- Foot of a robot arm under a kiosk counter; it holds the first joint's drive. Datum: centre of the mounting face, z up.
- Below: a steel plate with four M8 bolts at 45° and two 6 mm dowels at 0° and 180°, all on a 160 mm circle. An earth lead needs an M5 screw.
- From above comes the drive, 110 mm round. Its flange rests at z = 91, with twelve M4 screws on a 102 mm circle, the first at 15°. At 30° on that circle the head of an M3 screw, 5.5 mm wide and 3 mm high, stands out under the flange and sets the drive's angle. Its 82 mm motor, boards and cables hang down to z = 5 and need access from below.
- The next link turns above z = 141. A 115 mm lip seal, seated 3 mm deep, closes the gap.
- Closing disc: 126 × 2 mm, four M3 on 117 mm, O-ring 107 × 1.5, not proud.
- Supply plate: 70 mm disc, four M3 on 61 mm, O-ring 51 × 1.5, facing +y at y = 91, z = 52. It carries a 47 mm board behind it, at y = 73, which goes in with it.
- 204 N m about z, and as much in tilt. IP54. 1,000 a year.

The base is a closed pot with one precise seat, so I sand-cast it in A356 round a single core, heat-treat it and machine only the faces that mate. A thousand a year pays for a pattern but not for a pressure die.

The 3.3 mm wall is ample: 204 N m on a tube of about 121 mm gives 204,000 / (π/4 × 121² × 3.3) = 5 MPa. Round the drive's bore, above z = 100, it is 6 mm.

The drive's ledge is 8 mm thick and lies 49 mm down the bore. Its twelve holes are 6.1 mm, for steel inserts that cut their own thread and are driven from above.

The foot is 180 mm across and back-faced to 9 mm under the bolts and the earth screw. The bottom opening is 106 mm, wide enough to reach the electronics, and its disc lies in a 4 mm recess. A 70 mm boss carries the supply plate. Both openings have a rabbet for their O-ring.

The part in FreeCAD (millimetres):

```python
"""Base."""

import FreeCAD as App
import Part
from FreeCAD import Vector

BASE_WALL = 3.3
EDGE = 0.4  # lead-in chamfer
PITCH = {3: 0.5}
TAP_DRILL = {3: 2.5}
CLEARANCE = {8: 9}
HEAD_D = {3: 5.5}  # ISO 4762
BASE_HEIGHT, BASE_TOP_D, BASE_BOTTOM_D = 140, 122, 134
FOOT_D, FOOT_T, FOOT_PCD, FOOT_PIN = 180, 9, 160, 6  # four M8 bolts and two dowels
BOLT_SEAT_D, BOLT_SEAT_PCD = 63, 204  # back-faced by a disc cutter
EARTH_SCREW = 5
EARTH_ANGLE = 270
BOTTOM_D, BOTTOM_PCD, BOTTOM_OPENING, BOTTOM_RECESS, BOTTOM_RIM = 126, 117, 106, 4, 16
PORT = App.Placement(Vector(0, 91, 52), App.Rotation(Vector(1, 0, 0), -90))  # face of the connector boss
PORT_D, PORT_BORE, PORT_PCD = 70, 50, 61
DIAGONALS = (45, 135, 225, 315)

# the cartridge of joint size 25
gear_d = 110
outer_pcd = 102
count = 12
plate_t = 4
flange_t = 5
seat_d = 92
seat_t = 8
insert_drill = 6.1  # for the threaded inserts of a deep seat
key_screw = 3
pitch = 360 / count
angles = [(k + 0.5) * pitch for k in range(count)]
seat = -plate_t - flange_t

SEAL_SEAT = 2.5
SEAL_DEPTH = 3
CORD_SEAT = 2.1
CORD_DEPTH = 1.2
J1_IN_BASE = App.Placement(Vector(0, 0, 100), App.Rotation())
MOUTH1 = BASE_HEIGHT - J1_IN_BASE.Base.z


def on_circle(pcd, angles, z=0, at=App.Placement(), flip=False):
    """Places on a pitch circle that look along +z, or -z if flipped."""
    places = []
    for a in angles:
        turn = App.Placement(Vector(0, 0, 0), App.Rotation(Vector(0, 0, 1), a))
        way = App.Rotation(Vector(1, 0, 0), 180 if flip else 0)
        places.append(at * turn * App.Placement(Vector(pcd / 2, 0, z), way))
    return places


def turned(points, at=App.Placement()):
    """A solid of revolution from (radius, z) corners, to add or to cut with."""
    corners = [Vector(r, 0, z) for r, z in points]
    face = Part.Face(Part.makePolygon(corners + corners[:1]))
    solid = face.revolve(Vector(0, 0, 0), Vector(0, 0, 1), 360)
    return solid.transformed(at.toMatrix())


def ring(bore, outside, z0, z1):
    """Corners of a plain ring or disc."""
    return [(bore / 2, z0), (outside / 2, z0), (outside / 2, z1), (bore / 2, z1)]


def flat_hole(d, depth):
    return ring(0, d, -depth, 0)


def drilled_hole(d, depth):
    return [(0, 0), (d / 2, 0), (d / 2, -depth), (0, -depth - 0.3 * d)]


def tapped_hole(d, depth):
    r, pilot, end = d / 2, TAP_DRILL[d] / 2, depth + 3 * PITCH[d]
    return [(0, 0), (r, 0), (r, -depth), (pilot, -depth), (pilot, -end), (0, -end - 0.6 * pilot)]


def cord_rabbet(r, z, way):
    return [(r + CORD_SEAT, z), (r + CORD_SEAT, z + way * CORD_DEPTH), (r, z + way * CORD_DEPTH)]


top, bottom, foot = BASE_TOP_D / 2, BASE_BOTTOM_D / 2, FOOT_D / 2
outside = turned([(0, 0), (foot, 0), (foot, FOOT_T + 1.2), (bottom, FOOT_T + 2.5), (top, 100), (top, BASE_HEIGHT), (0, BASE_HEIGHT)])
foot_edges = [e for e in outside.Edges if isinstance(e.Curve, Part.Circle) and FOOT_T < e.Curve.Center.z < FOOT_T + 3]
outside = outside.makeFillet(3, foot_edges)
outside = outside.fuse(turned(ring(0, PORT_D, -50, 0), PORT)).removeSplitter()

# The cored hollow, less the collars of the seats
room = turned([(0, 0), (bottom - BASE_WALL, 0), (bottom - BASE_WALL, FOOT_T + 2), (top - BASE_WALL, 100), (0, 100)])
room = room.cut(turned(ring(0, 2 * top, seat - seat_t, -plate_t), J1_IN_BASE))
room = room.cut(turned(ring(0, 2 * bottom, -1, BOTTOM_RIM)))

# Machined bores: (radius, z) corners from the face inward
bore, ledge, end = gear_d / 2, seat_d / 2, seat - seat_t
rabbet, floor = bore + SEAL_SEAT, MOUTH1 - SEAL_DEPTH
plate, opening = BOTTOM_D / 2 + 0.5, BOTTOM_OPENING / 2
seats = [
    ([(rabbet + EDGE, MOUTH1), (rabbet, MOUTH1 - EDGE), (rabbet, floor), (bore, floor), (bore, seat), (ledge, seat), (ledge, end - 1)], J1_IN_BASE),
    ([(plate, 0), (plate, BOTTOM_RECESS), *cord_rabbet(opening, BOTTOM_RECESS, 1), (opening, BOTTOM_RIM + 1)], App.Placement()),
    ([*cord_rabbet(PORT_BORE / 2, 0, -1), (PORT_BORE / 2, -40)], PORT),
]

# Each hole goes down -z from its place
holes = [
    # cartridge inserts: no tap reaches the ledge of a deep seat
    (flat_hole(insert_drill, seat_t), on_circle(outer_pcd, angles, seat, J1_IN_BASE)),
    # cartridge key: the head of a screw under the housing's flange clocks the cartridge in its seat
    (drilled_hole(HEAD_D[key_screw] + 0.2, key_screw + 0.5), on_circle(outer_pcd, [pitch], seat, J1_IN_BASE)),
    # bolt seats
    (flat_hole(BOLT_SEAT_D, 3), on_circle(BOLT_SEAT_PCD, (*DIAGONALS, EARTH_ANGLE), FOOT_T + 3)),
    # foot bolts
    (flat_hole(CLEARANCE[8], FOOT_T), on_circle(FOOT_PCD, DIAGONALS, flip=True)),
    # earth screw
    (flat_hole(EARTH_SCREW, FOOT_T), on_circle(FOOT_PCD, [EARTH_ANGLE], flip=True)),
    # foot dowels
    (flat_hole(FOOT_PIN, FOOT_T + 2.5), on_circle(FOOT_PCD, (0, 180), flip=True)),
    # bottom plate screws
    (tapped_hole(3, 7), on_circle(BOTTOM_PCD, DIAGONALS, BOTTOM_RECESS, flip=True)),
    # connector plate screws
    (tapped_hole(3, 7), on_circle(PORT_PCD, DIAGONALS, 0, PORT)),
]

link = outside.cut(room)
for corners, at in seats:
    link = link.cut(turned([(0, corners[0][1]), *corners, (0, corners[-1][1])], at))
for points, places in holes:
    link = link.cut([turned(points, at) for at in places])

result = link.removeSplitter()
Part.show(result)
```
